Datum: cage stop x 0 (rearward), centre y 0, housing underside z 0; mm.

- Closes the underside of a plug-in optical transceiver up to z 2.25, x 0–37.1, 13.55 wide. Its front stops the module against the cage, below z 0, at 18 N.
- Body: ledges in its side walls rise from z 0.8 at x 36.1 to 1.05 at x 37.2; screw M1.6 x 4, head Ø2.5 x 0.9, at x 15, 3.2 into the body.
- Latch lever: 4.8 wide, axle Ø1.1 out to y ±3.5 at x -4, z -0.4. It pulls 90 N rearward, drops in from above, and rests at z 0.7 near x 4.
- Body's claws hang through at y 3.65–5, x -4.3 to -2.55.
- Open handle rests against x -6.9.
- Board, 11.4 wide, lies on z 2.25 from x 17. Optics, Ø5.3 at y ±3.125, z 3.75, need 0.2 clearance.
- Gasket, 11.8 x 1, stands on z 0.7 at x 6.1–7.1.
- EMI collar, 0.05 spring strip, wraps body and cover at x 0.2–9.5. Its fingers, forward of x 2.8, need room to bend inward; its two ends hook up into the cover at x 8–9.5, y ±0.6, to z 0.65.
- 200,000 yearly; 0–70 °C.

The 90 N pull decides the front end. The lever's axle drops into two seats, open at the top, each bearing over 0.95 mm of its length: 45 / (0.95 x 1.1) = 43 MPa, which die-cast zinc carries. Nickel plating finishes it.

Below z 0 the casting thickens into a chin. Its shoulder is 1.4 mm deep and stays square over 11.8 mm to meet the cage, and its front face at x -6.9 stops the handle. A slot with 0.15 mm clearance lets the lever through, with windows beside it for the claws.

Behind the chin, wells go down to a 0.7 mm floor under optics and board. They leave narrow ledges under the board's edges. A groove across the floor takes the gasket.

At the rear, tongues hook over the body's ledges with 0.12–0.16 mm play, so one screw closes the housing. Its counterbore is 1.45 mm deep, which sinks the head 0.55 mm into the sliding underside.

The part in FreeCAD (millimetres):

```python
"""Cover."""

import math

import FreeCAD as App
import Part
from FreeCAD import Vector

LENGTH, WIDTH, HEIGHT = 47.5, 13.55, 8.55
OPENING_X = LENGTH - 10.4  # open underneath from here on, for the host's connector
SEAM = 2.25
EDGE_R = 0.4
HOOK_X, HOOK_LOW, HOOK_HIGH = 36.1, 0.8, 1.05
FLOOR = 0.7
BAY_W = 11.85
BULKHEAD_X = OPENING_X - 1.1
DRAFT = 2
PLAY, RUN = 0.1, 0.05  # a side: between castings, and round an axle
NOSE_W, NOSE_TOP, NOSE_FOOT = 13.9, 8.8, -1.4
FRONT_X = -8.95
CHIN_X = -6.9
SNOUT_W = 12.4
CHEEK = [(-6.3, SEAM), (CHIN_X, 5), (-5.9, NOSE_TOP)]  # the arc that the bail's arms lie against
CHIN_BEVEL, STOP_W = 1.3, 11.8  # within this width the chin stays square, to meet the cage
PORT, PORT_PITCH, PORT_Z = 4.69, 6.25, 3.75
CATCH_X = -5.8
PORT_END = CATCH_X + 8.7
WINDOW_END = -2.5
FLANGE_X = (6.1, 7.1)
CRADLE_END = 7.9
GASKET_W = 11.8
GASKET_X = (FLANGE_X[0] - 0.2, FLANGE_X[1] + 0.2)  # its groove, with room to bulge
AXLE_D, AXLE_TOP = 1.2, 0.55  # the floor of the ports is thicker above it
BAIL_X = CHIN_X - RUN - AXLE_D / 2
BAIL_Z = AXLE_TOP - AXLE_D / 2
SOLE_Z = BAIL_Z - (CHIN_X - BAIL_X)
LUG_Y = (3.3, 5.5)
TONGUE_Z = SOLE_Z - RUN
LIP_X = (-9.2, -8.6)
LEVER_W = 4.8
PIVOT_X, PIVOT_Z, PIVOT_D = -4, -0.4, 1.1  # below the post's middle, so that a pull holds the post out
CLAW_X = (PIVOT_X - 0.3, WINDOW_END - RUN)
CLAW_Y = (3.65, 5)
POST_X = 2.5
POST_L = 2.65
TIP_X = POST_X + POST_L
TAIL_W = 4
WING_W = 3.2
LEVER_GAP = 0.15
LEVER_PLAN = [(LIP_X[0], LEVER_W / 2), (-1.5, LEVER_W / 2), (0, TAIL_W / 2), (POST_X, TAIL_W / 2), (TIP_X, 0.5)]
SCREW_X = 15
HEAD_D = 2.5
SCREW_SEAT = 1.45
CLEAR_D = 1.8
COLLAR_T = 0.05
COLLAR_X = (0.2, 9.5)
REBATE = 2 * COLLAR_T  # the edge that leads into the cage lies below the housing's skin
GROOVE_L, GROOVE = 3.3, 0.33  # under the fingers and the band's edge, which bends with them
TUCK_X, TUCK_SLOT, TUCK_R, TUCK_LEG = (8, COLLAR_X[1]), 1.2, 0.2, 0.35  # both ends hook into a slot in the cover
BOARD_X = (17, LENGTH - 3.2)
LEDGE_Y = 5.25


def block(xs, width, zs):
    """A box between two x and two z, centred on y = 0."""
    return Part.makeBox(xs[1] - xs[0], width, zs[1] - zs[0], Vector(xs[0], -width / 2, zs[0]))


def both_sides(half):
    """A plan outline from its half at +y."""
    return half + [(x, -y) for x, y in reversed(half)]


def side_prism(wire, width):
    """A closed wire in the XZ plane, extruded to a width centred on y = 0."""
    return Part.Face(wire).extrude(Vector(0, width, 0)).translated(Vector(0, -width / 2, 0))


def cross_prism(points, xs):
    """An outline of (y, z) points, extruded between two x."""
    wire = Part.makePolygon([Vector(xs[0], y, z) for y, z in points], True)
    return Part.Face(wire).extrude(Vector(xs[1] - xs[0], 0, 0))


def x_edges(shape, z):
    """The edges along x at a height."""
    return [
        edge
        for edge in shape.Edges
        if all(abs(v.Z - z) < 1e-5 for v in edge.Vertexes)
        and abs(edge.Vertexes[0].Y - edge.Vertexes[-1].Y) < 1e-5
    ]


def collar_rebate(length, depth, radius):
    """The room that body and cover leave for the collar"""
    core = block((0, length), WIDTH - 2 * depth, (depth, HEIGHT - depth))
    core = core.makeFillet(radius, x_edges(core, depth) + x_edges(core, HEIGHT - depth))
    return block((0, length), WIDTH + 1, (-0.5, HEIGHT + 0.5)).cut(core)


def drafted_well(start, end, width, radius):
    """A well from the seam to the floor, with round corners and drafted walls."""
    depth = SEAM - FLOOR
    inset = depth * math.tan(math.radians(DRAFT))
    lengthwise = Part.makePolygon([
        Vector(start, 0, SEAM),
        Vector(end, 0, SEAM),
        Vector(end - inset, 0, FLOOR),
        Vector(start + inset, 0, FLOOR),
    ], True)
    crosswise = both_sides([(width / 2, SEAM), (width / 2 - inset, FLOOR)])
    crosswise = [
        (-width / 2, SEAM),
        (width / 2, SEAM),
        (width / 2 - inset, FLOOR),
        (-width / 2 + inset, FLOOR),
    ]
    parts = [cross_prism(crosswise, (start + radius, end - radius))]
    y = width / 2 - radius
    for corner_x, corner_y, angle in (
        (end - radius, y, 0),
        (start + radius, y, 90),
        (start + radius, -y, 180),
        (end - radius, -y, 270),
    ):
        corner = Vector(corner_x, corner_y, FLOOR)
        cone = Part.makeCone(radius - inset, radius, depth, corner, Vector(0, 0, 1), 90)
        cone.rotate(corner, Vector(0, 0, 1), angle)
        parts.append(cone)
    return side_prism(lengthwise, width - 2 * radius).multiFuse(parts).removeSplitter()


# Tray, ending in the tongues that hook into the body
tray_outline = Part.makePolygon([
    Vector(0, 0, 0),
    Vector(HOOK_X - 0.3, 0, 0),
    Vector(HOOK_X - 0.3, 0, HOOK_LOW + PLAY),
    Vector(OPENING_X, 0, HOOK_HIGH + PLAY),
    Vector(OPENING_X, 0, SEAM),
    Vector(0, 0, SEAM),
], True)
cover = side_prism(tray_outline, WIDTH)
cover = cover.makeFillet(EDGE_R, x_edges(cover, 0))
cover = cover.fuse(block((HOOK_X - 1, OPENING_X), BAY_W - 2 * PLAY, (0, SEAM)))
cover = cover.cut(collar_rebate(COLLAR_X[1] + PLAY, REBATE, EDGE_R))
cover = cover.cut(collar_rebate(GROOVE_L, GROOVE, EDGE_R / 2))

# Chin under the nose, which stops the bail when open, with tongues under its axle
cheek_x, cheek_z = CHEEK[0]
cheek_r = ((cheek_x - CHIN_X) ** 2 + (cheek_z - BAIL_Z) ** 2) / (2 * (cheek_x - CHIN_X))
half_angle = math.atan2(cheek_x - CHIN_X, cheek_z - BAIL_Z)
cheek = Part.Arc(
    Vector(CHIN_X, 0, BAIL_Z),
    Vector(CHIN_X + cheek_r * (1 - math.cos(half_angle)), 0, BAIL_Z + cheek_r * math.sin(half_angle)),
    Vector(cheek_x, 0, cheek_z),
).toShape()
chin_outline = Part.makePolygon([
    Vector(cheek_x, 0, cheek_z),
    Vector(0, 0, SEAM),
    Vector(0, 0, -0.3),
    Vector(-CHIN_BEVEL, 0, NOSE_FOOT),
    Vector(CHIN_X, 0, NOSE_FOOT),
    Vector(CHIN_X, 0, BAIL_Z),
])
chin = side_prism(Part.Wire([cheek] + chin_outline.Edges), NOSE_W)
chin = chin.makeFillet(EDGE_R, x_edges(chin, NOSE_FOOT))
chin = chin.makeChamfer(PLAY, x_edges(chin, SEAM))
cover = cover.fuse(chin)
cover = cover.fuse(block((-CHIN_BEVEL, 0), STOP_W, (NOSE_FOOT, 0)))
cover = cover.cut(block((FRONT_X, WINDOW_END + PLAY), SNOUT_W + 2 * PLAY, (AXLE_TOP - PLAY, SEAM)))
cover = cover.cut(block((CHIN_X, CHIN_X + PLAY), 2 * LUG_Y[1], (TONGUE_Z, SEAM)))
cover = cover.fuse(block((FRONT_X, CHIN_X), 2 * LUG_Y[1], (NOSE_FOOT, TONGUE_Z)))

# Inner floor of the ports, groove for the gasket, and wells under optics and board
cover = cover.cut(block((WINDOW_END, PORT_END), PORT_PITCH + PORT + PLAY, (PORT_Z - PORT / 2 - 0.02, SEAM)))
cover = cover.cut(block(GASKET_X, GASKET_W, (FLOOR, SEAM)))
for start, end, width in (
    (CRADLE_END, BOARD_X[0] - 0.5, BAY_W - 0.7),
    (CRADLE_END + 1, BULKHEAD_X, 2 * LEDGE_Y),  # starts within the wider well
):
    cover = cover.cut(drafted_well(start, end, width, 0.6))
cover = cover.cut(block((BULKHEAD_X - 1, OPENING_X), 2 * LEDGE_Y, (SEAM - 0.25, SEAM)))

# Slot for the lever, ledges under its wings, seats that lock its axles in the body's claws and take its pull, and windows for the claws
window_l = CLAW_X[1] - PIVOT_X + PIVOT_D / 2
window_x = CLAW_X[1] - window_l
lever_outline = Part.makePolygon([Vector(x, y, NOSE_FOOT) for x, y in both_sides(LEVER_PLAN)], True)
openings = [Part.Face(lever_outline)] + [
    Part.makePlane(window_l, CLAW_Y[1] - CLAW_Y[0], Vector(window_x, y, NOSE_FOOT))
    for y in (CLAW_Y[0], -CLAW_Y[1])
]
for opening in openings:
    cover = cover.cut(opening.makeOffset2D(LEVER_GAP).extrude(Vector(0, 0, SEAM - NOSE_FOOT)))
cover = cover.cut(block((PORT_END, TIP_X + LEVER_GAP), WING_W + 2 * LEVER_GAP, (FLOOR, SEAM)))

seat_r = PIVOT_D / 2 + RUN
seat_bottom = Part.Arc(
    Vector(PIVOT_X - seat_r, 0, PIVOT_Z),
    Vector(PIVOT_X, 0, PIVOT_Z - seat_r),
    Vector(PIVOT_X + seat_r, 0, PIVOT_Z),
).toShape()
seat_sides = Part.makePolygon([
    Vector(PIVOT_X + seat_r, 0, PIVOT_Z),
    Vector(PIVOT_X + seat_r, 0, PIVOT_Z + 1),
    Vector(PIVOT_X - seat_r, 0, PIVOT_Z + 1),
    Vector(PIVOT_X - seat_r, 0, PIVOT_Z),
])
axle_seats = side_prism(Part.Wire([seat_bottom] + seat_sides.Edges), 2 * CLAW_Y[0])
cover = cover.cut(axle_seats)

# Slot for the collar's hooks, under a rib, and the screw's seat
slot_top = REBATE + TUCK_R + TUCK_LEG + PLAY
tuck_half = [(REBATE, TUCK_SLOT / 2 + TUCK_R), (REBATE + TUCK_R, TUCK_SLOT / 2), (slot_top, TUCK_SLOT / 2)]
tuck_slot = cross_prism([(y, z) for z, y in both_sides(tuck_half)], (TUCK_X[0] - PLAY, TUCK_X[1] + PLAY))
post_r = HEAD_D / 2 + 0.75
screw_post = Part.makeCone(
    post_r + (SEAM - FLOOR) * math.tan(math.radians(DRAFT)), post_r, SEAM - FLOOR, Vector(SCREW_X, 0, FLOOR)
)
cover = cover.fuse(block((CRADLE_END - PLAY, TUCK_X[1] + FLOOR), 2 * TUCK_SLOT, (FLOOR, slot_top + 0.6)))
cover = cover.cut(tuck_slot)
cover = cover.fuse(screw_post)
cover = cover.cut(Part.makeCylinder(CLEAR_D / 2, SEAM, Vector(SCREW_X, 0, 0)))
cover = cover.cut(Part.makeCylinder((HEAD_D + 0.3) / 2, SCREW_SEAT, Vector(SCREW_X, 0, 0)))

result = cover.removeSplitter()
Part.show(result)
```
